A servo motor with a 2 mm shaft, knurled to 2.04 mm over its last 2.5 mm, drives the first wheel of a gear train through this pinion. The wheel has 78 teeth of module 0.3, 20 degree pressure angle and profile shift -0.15; its axis is 14.0 mm away and the ratio must be 5.2 to 1. Above the motor's face, the wheel's teeth lie between 2.6 and 4.2 mm and the shaft ends at 4.6 mm. The pinion enters its place through a 6.42 mm hole and turns in a room that narrows to 5.9 mm. It sees 28.8 mN m at stall and 18,400 rpm, in grease. 10,000 are needed a year.

The ratio asks for 78 / 5.2 = 15 teeth. A profile shift of +0.3 keeps the hob from undercutting them, and with the wheel's -0.15 it brings the centres to 13.995 mm, which suits the 14.0 mm given.

The tooth force is only 28.8 / 2.25 = 12.8 N, so free-cutting brass will do. It is turned, reamed and hobbed.

Over the tips the pinion measures 5.28 mm, so it passes the hole and keeps 0.31 mm a side at the room's narrow end. Its face of 2.5 mm uses the whole knurl and runs past the wheel by 0.5 mm below and 0.4 mm above, which absorbs errors in height. The bore is 2.0 mm, a press fit on the knurl, with 0.94 mm of brass left between knurl and tooth root. Both ends of the bore are broken by 0.15 mm to start the press.

The part in CadQuery (millimetres):

```python
"""Motor pinion. Z = 0 is its lower end, which sits 2.1 mm above the motor's face."""

from math import acos, cos, degrees, pi, radians, sin, tan
import cadquery as cq

PRESSURE_ANGLE, BACKLASH, ROOT_ROUND = 20, 0.03, 0.5
MODULE, TEETH, SHIFT = 0.3, 15, 0.3
EDGE_BREAK = 0.15
MOTOR_SHAFT_D = 2.0
MOTOR_PINION_T = 2.5

TIP_D = round(MODULE * (TEETH + 2 + 2 * SHIFT), 2)
ROOT_D = MODULE * (TEETH - 2.5 + 2 * SHIFT)


def flank(low_d, high_d, thinning):
    """(radius, degrees from the tooth's middle) at four points up one flank; below the base circle it is radial."""
    alpha = radians(PRESSURE_ANGLE)
    pitch_r = MODULE * TEETH / 2
    base_r = pitch_r * cos(alpha)
    thickness = MODULE * (pi / 2 + 2 * SHIFT * tan(alpha)) - thinning

    def half_angle(r):
        roll = acos(min(base_r / r, 1))
        return degrees(thickness / (2 * pitch_r) + tan(alpha) - alpha - tan(roll) + roll)

    radii = [low_d / 2, base_r, (base_r + high_d / 2) / 2, high_d / 2]
    return [(r, half_angle(r)) for r in radii]


def polar(r, angle):
    return r * cos(radians(angle)), r * sin(radians(angle))


def toothed(plane, thinning, root, foot, tip):
    """Teeth round Z, one of them on +X. The flanks run from the diameter foot to tip, and the gaps are rounded down to root."""
    side, pitch = flank(foot, tip, thinning), 360 / TEETH
    outline = plane.moveTo(*polar(foot / 2, -side[0][1]))
    for k in range(TEETH):
        rising, falling = ([polar(r, k * pitch + way * a) for r, a in side] for way in (-1, 1))
        outline = (
            outline.lineTo(*rising[1])
            .threePointArc(rising[2], rising[3])
            .threePointArc(polar(tip / 2, k * pitch), falling[3])
            .threePointArc(falling[2], falling[1])
            .lineTo(*falling[0])
            .threePointArc(polar(root / 2, (k + 0.5) * pitch), polar(foot / 2, (k + 1) * pitch - side[0][1]))
        )
    return outline.close()


def cut_teeth(height):
    """The room that the hob leaves standing."""
    plane = cq.Workplane("XY").workplane(offset=-1)
    outline = toothed(plane, BACKLASH, ROOT_D, ROOT_D + ROOT_ROUND * MODULE, TIP_D + 0.1)
    return outline.extrude(height + 2)


def bore_profile(d, height):
    """A through bore from the top down, broken at both ends."""
    mouth = d + 2 * EDGE_BREAK
    return [(mouth, height), (d, height - EDGE_BREAK), (d, EDGE_BREAK), (mouth, 0)]


def rim_profile(d, height):
    return [(d - 2 * EDGE_BREAK, 0), (d, EDGE_BREAK), (d, height - EDGE_BREAK), (d - 2 * EDGE_BREAK, height)]


def turned(points):
    """A turned piece, from the (diameter, height) points of its half section."""
    return (
        cq.Workplane("XZ")
        .polyline([(d / 2, z) for d, z in points])
        .close()
        .revolve(360, (0, 0, 0), (0, 1, 0))
    )


blank = turned(rim_profile(TIP_D, MOTOR_PINION_T) + bore_profile(MOTOR_SHAFT_D, MOTOR_PINION_T))

result = blank.intersect(cut_teeth(MOTOR_PINION_T))
```
